We need the piece that mounts an AC servo motor and carries its locating bearing. Measure from the mounting face on the shaft axis, depths running into the motor, y toward the connectors, x to the right as seen from the shaft end.

The machine has a Ø95 bore for a 3 mm pilot, and four M8 bolts at 45° on a 115 mm circle. The housing begins 14 mm deep: bore Ø88, M5 cap screws at (±28, ±42.5) with heads below the mounting face, and a Ø3 dowel at (21, −44.5) standing out 3 mm.

A 6204 bearing (47 × 14) starts 8.5 mm deep, with a DIN 472 circlip behind it. A 35 × 5 shaft seal starts 1.5 mm deep. Live windings begin at radius 29.6, 24.8 mm deep, come forward to 22.9 mm deep from radius 35 outward, and need 3 mm of air.

Loads: 832 N radial and up to 220 N axial at the bearing, 22.5 Nm of torque. Water jets, 127 °C. Room: 110 mm square. Yearly need: 3,000.

The shape has a hub, a dish and ribs, and 3,000 a year carries a die, so I die-cast it in A380. The die parts at the joint face. Pilot, faces, spigot and bores are then turned, and the 98 mm square and the holes milled.

The bearing sits in a Ø55 hub with 4 mm of wall. Toward the windings the hub tapers at 17° to Ø52, which keeps just over 3 mm of air. The taper leaves 1.75 mm outside the circlip groove, which carries only axial load.

A 4 mm web with eight ribs, 3 mm thick, joins hub and rim. The front is dished inside Ø90, so the pilot is a narrow ring and there is less to turn. The spigot has a groove 1.15 mm deep for a 1.5 mm O-ring, squeezed by about a quarter. The dowel gets a slip hole of Ø3.1.

The model, in CadQuery:

```python
"""Front flange. z = 0 is the mounting face, and z runs out toward the shaft end, so depths into the motor are negative."""

import math
import cadquery as cq

FLANGE_W = 98
FLANGE_T = 14
FLANGE_CORNER_D = 130
PILOT_D = 95
PILOT_H = 3
PILOT_INNER_D = 90
MOUNT_PCD = 115
MOUNT_HOLE_D = 9
EDGE = 0.5
FRONT_REGISTER_D = 88
SPIGOT_L = 4.5
SPIGOT_PLAY = 0.02
SPIGOT_WALL = 3.5
RING_GROOVE_W = 2
RING_GROOVE_DEPTH = 1.15
RING_AT = 2.2
FRONT_SCREWS = [(x, y) for x in (-28, 28) for y in (-42.5, 42.5)]
SCREW_SEAT = 5.5
SCREW_HOLE_D = 5.5
COUNTERBORE_D = 9.5
FRONT_DOWEL_AT = (21, -44.5)
DOWEL_SLIP_D = 3.1
DOWEL_DEPTH = 4.5
STOCK = 0.5
CORE_DRAFT = 1.8
CAST_R = 1.5
ROOT_R = 0.6
WEB_T = 4
RIB_T = 3
HUB_D = 55
HUB_END_Z = -26
HUB_TAPER = (52, 17)  # diameter at its end, degrees: it keeps over 3 mm of air to the end turns
FLANGE_RIBS = 8
FLANGE_RIB_H = 3.5
SEAL_BOSS_D = 43
FLANGE_POCKETS = [(x, y) for x in (-43, 43) for y in (-27.5, 27.5)]
FLANGE_POCKET_D = 6
FRONT_BEARING = (20, 47, 14, 28.6, 29.2, 7.9)
FRONT_BEARING_Z = -8.5
ABUTMENT_D = 41
RING_RELIEF = 0.5
SEAL_D = 35
SEAL_W = 5
SEAL_Z = -1.5  # seal and boss lie behind the shaft's shoulder, so that a hub runs clear of them
SEAL_BACK_Z = SEAL_Z - SEAL_W
SEAL_STOP_D = 32
BORE_CLIP = (49.5, 1.75, 1.85)  # DIN 472 for 47: groove, thickness, width of the groove


def polar(r, degrees):
    return (r * math.cos(math.radians(degrees)), r * math.sin(math.radians(degrees)))


def lean(depth, degrees=CORE_DRAFT):
    return depth * math.tan(math.radians(degrees))


CORNERS = (45, 135, 225, 315)
MOUNT_HOLES = [polar(MOUNT_PCD / 2, a) for a in CORNERS]


def turned(points):
    """A solid of revolution about z from (radius, z) corners; a third number rounds a corner."""
    section = cq.Sketch().polygon([point[:2] for point in (*points, points[0])])
    for r, z, round_by in (point for point in points if len(point) > 2):
        section = section.reset().vertices(cq.selectors.NearestToPointSelector((r, z, 0))).fillet(round_by)
    return cq.Workplane("XZ").placeSketch(section.reset()).revolve(360, (0, 0, 0), (0, 1, 0))


def drilled(d, depth):
    """A blind hole down from z = 0, with the point of a carbide drill."""
    return turned([(0, 0), (d / 2, 0), (d / 2, -depth), (0, -depth - lean(d / 2, 20))])


def core_pin(d, depth):
    """A cored pocket with its floor, d across, at z = 0."""
    return turned([(0, 0), (d / 2, 0, 1), (d / 2 + lean(depth, 3), depth), (0, depth)])


def underside(tool, x, y, z):
    """Places a hole that is drilled toward +z from the face at z."""
    return tool.rotate((0, 0, 0), (1, 0, 0), 180).translate((x, y, z))


def spigot(register, face, way):
    """The turned outline of a spigot that stands on the face at z, from its root to its tip, and that of its O-ring groove."""
    r, tip = (register - SPIGOT_PLAY) / 2, face + way * SPIGOT_L
    floor = register / 2 - RING_GROOVE_DEPTH
    near, far = (face + way * (RING_AT + s * RING_GROOVE_W / 2) for s in (-1, 1))
    return [(r, face), (r, tip - way * EDGE), (r - EDGE, tip)], [(floor, near), (r + 1, near), (r + 1, far), (floor, far)]


FLANGE_BORE = [
    (SEAL_D / 2 + EDGE, SEAL_Z), (SEAL_D / 2, SEAL_Z - EDGE), (SEAL_D / 2, SEAL_BACK_Z), (SEAL_STOP_D / 2, SEAL_BACK_Z),
    (SEAL_STOP_D / 2, FRONT_BEARING_Z + RING_RELIEF), (ABUTMENT_D / 2 - RING_RELIEF, FRONT_BEARING_Z + RING_RELIEF), (ABUTMENT_D / 2, FRONT_BEARING_Z),
    (FRONT_BEARING[1] / 2, FRONT_BEARING_Z), (FRONT_BEARING[1] / 2, HUB_END_Z + EDGE), (FRONT_BEARING[1] / 2 + EDGE, HUB_END_Z)]
BORE_CLIP_Z = FRONT_BEARING_Z - FRONT_BEARING[2]
HUB_CONE = [(HUB_TAPER[0] / 2 + lean(up, HUB_TAPER[1]), HUB_END_Z + up) for up in (0, 6.5)]


def flange_casting():
    parting, tip, hub_end = -FLANGE_T - STOCK, -FLANGE_T - SPIGOT_L - STOCK, HUB_END_Z - STOCK
    rim, hub, dish = FRONT_REGISTER_D / 2 - SPIGOT_WALL, HUB_D / 2, parting + WEB_T
    bearing, seal, stop, floor = FRONT_BEARING[1] / 2 - STOCK, SEAL_D / 2 - STOCK, SEAL_STOP_D / 2 - STOCK, FRONT_BEARING_Z - STOCK
    outline = (
        cq.Sketch()
        .rect(FLANGE_W + 3 * STOCK, FLANGE_W + 3 * STOCK)
        .circle(FLANGE_CORNER_D / 2 + 1.5 * STOCK, mode="i")
    )
    casting = cq.Workplane("XY", origin=(0, 0, parting)).placeSketch(outline).extrude(STOCK - parting, taper=1.5)
    casting = casting.union(turned([(0, STOCK), (PILOT_D / 2 + 1.5 * STOCK, STOCK), (PILOT_D / 2 + STOCK, PILOT_H + STOCK), (0, PILOT_H + STOCK)]))
    # The back: spigot, hub and the ribs between them
    inside = FRONT_REGISTER_D / 2 - 1
    casting = casting.union(turned([
        (inside, parting), (FRONT_REGISTER_D / 2 + 1.5 * STOCK, parting), (FRONT_REGISTER_D / 2 + STOCK, tip), (rim, tip), (rim - lean(SPIGOT_L, 4), parting, CAST_R),
        (hub + lean(parting - hub_end), parting, CAST_R), (hub, hub_end), (0, hub_end), (0, dish), (inside, dish)]))
    rib_l, draft = rim - hub + 2, 2 * lean(FLANGE_RIB_H, 5)
    rib = (
        cq.Workplane("XY")
        .rect(rib_l, RIB_T)
        .workplane(offset=-FLANGE_RIB_H)
        .rect(rib_l - draft, RIB_T - draft)
        .loft()
        .val()
    )
    ribs = (
        cq.Workplane("XY", origin=(0, 0, parting))
        .polarArray((hub + rim) / 2, 0, 360, FLANGE_RIBS)
        .eachpoint(lambda loc: rib.moved(loc))
    )
    # The short edges where the ribs run into hub and spigot; the fillet follows on along the web
    casting = (
        casting.union(ribs)
        .edges()
        .filter(lambda e: e.Length() < RIB_T and parting - FLANGE_RIB_H - 0.01 < e.Center().z < parting)
        .fillet(ROOT_R)
    )
    # The front: a dish round the seal's boss
    outer = PILOT_INNER_D / 2
    casting = casting.cut(turned([
        (0, PILOT_H + STOCK), (outer, PILOT_H + STOCK), (outer - lean(PILOT_H - dish, 2.5), dish, CAST_R), (hub + EDGE, dish, CAST_R), (hub, SEAL_BACK_Z, 2 * CAST_R),
        (SEAL_BOSS_D / 2 + EDGE, SEAL_Z - SEAL_W / 2, CAST_R), (SEAL_BOSS_D / 2, SEAL_Z), (0, SEAL_Z)]))
    # Cored: the bores, the bolt holes, the screws' counterbores, and pockets that the housing covers
    casting = casting.cut(turned([
        (0, SEAL_Z), (seal, SEAL_Z), (seal - lean(SEAL_W, 4), SEAL_BACK_Z + STOCK, STOCK), (stop, SEAL_BACK_Z + STOCK), (stop - lean(3, 5), floor),
        (bearing - lean(floor - hub_end, 2.5), floor, STOCK), (bearing, hub_end), (0, hub_end)]))
    for x, y in MOUNT_HOLES:
        casting = casting.cut(cq.Workplane(obj=cq.Solid.makeCone(
            MOUNT_HOLE_D / 2 - 1.5 * STOCK, MOUNT_HOLE_D / 2 - STOCK / 2, STOCK - parting, cq.Vector(x, y, parting))))
    screw_core = core_pin(COUNTERBORE_D - 1.6, PILOT_H + FLANGE_T - SCREW_SEAT)
    for x, y in FRONT_SCREWS:
        casting = casting.cut(screw_core.translate((x, y, SCREW_SEAT - FLANGE_T + STOCK)))
    pocket = core_pin(FLANGE_POCKET_D, -WEB_T - parting)
    for x, y in FLANGE_POCKETS:
        casting = casting.cut(underside(pocket, x, y, -WEB_T))
    return casting


corner, far = FLANGE_CORNER_D / 2, FLANGE_CORNER_D
root, groove = spigot(FRONT_REGISTER_D, -FLANGE_T, -1)
tip, rim = root[-1][1], FRONT_REGISTER_D / 2 - SPIGOT_WALL - 1
flange = flange_casting()
# Turned: pilot, mounting face, corners, joint face and spigot
flange = flange.cut(turned([
    (rim, PILOT_H), (PILOT_D / 2 - EDGE, PILOT_H), (PILOT_D / 2, PILOT_H - EDGE), (PILOT_D / 2, 0), (corner - EDGE, 0), (corner, -EDGE),
    (corner, EDGE - FLANGE_T), (corner - EDGE, -FLANGE_T), *root, (rim, tip), (rim, tip - 1),
    (far, tip - 1), (far, PILOT_H + 1), (rim, PILOT_H + 1)]))
flange = flange.cut(turned(groove))
# Seal seat, bearing seat, the hub's tapered end and the circlip groove
flange = flange.cut(turned([(0, SEAL_Z), *FLANGE_BORE, *HUB_CONE, (HUB_CONE[1][0], HUB_END_Z - 1), (0, HUB_END_Z - 1)]))
flange = flange.cut(cq.Workplane("XY", origin=(0, 0, BORE_CLIP_Z)).circle(BORE_CLIP[0] / 2).extrude(-BORE_CLIP[2]))
# Milled: the four flats and the holes
flange = flange.intersect(cq.Workplane("XY").box(FLANGE_W, FLANGE_W, far))
flange = (
    flange.copyWorkplane(cq.Workplane("XY"))
    .pushPoints(MOUNT_HOLES)
    .cskHole(MOUNT_HOLE_D, MOUNT_HOLE_D + 2 * EDGE, 90)
)
flange = (
    flange.copyWorkplane(cq.Workplane("XY", origin=(0, 0, PILOT_H)))
    .pushPoints(FRONT_SCREWS)
    .cboreHole(SCREW_HOLE_D, COUNTERBORE_D, PILOT_H + FLANGE_T - SCREW_SEAT)
)
flange = flange.cut(underside(drilled(DOWEL_SLIP_D, DOWEL_DEPTH), *FRONT_DOWEL_AT, -FLANGE_T))

result = flange
```
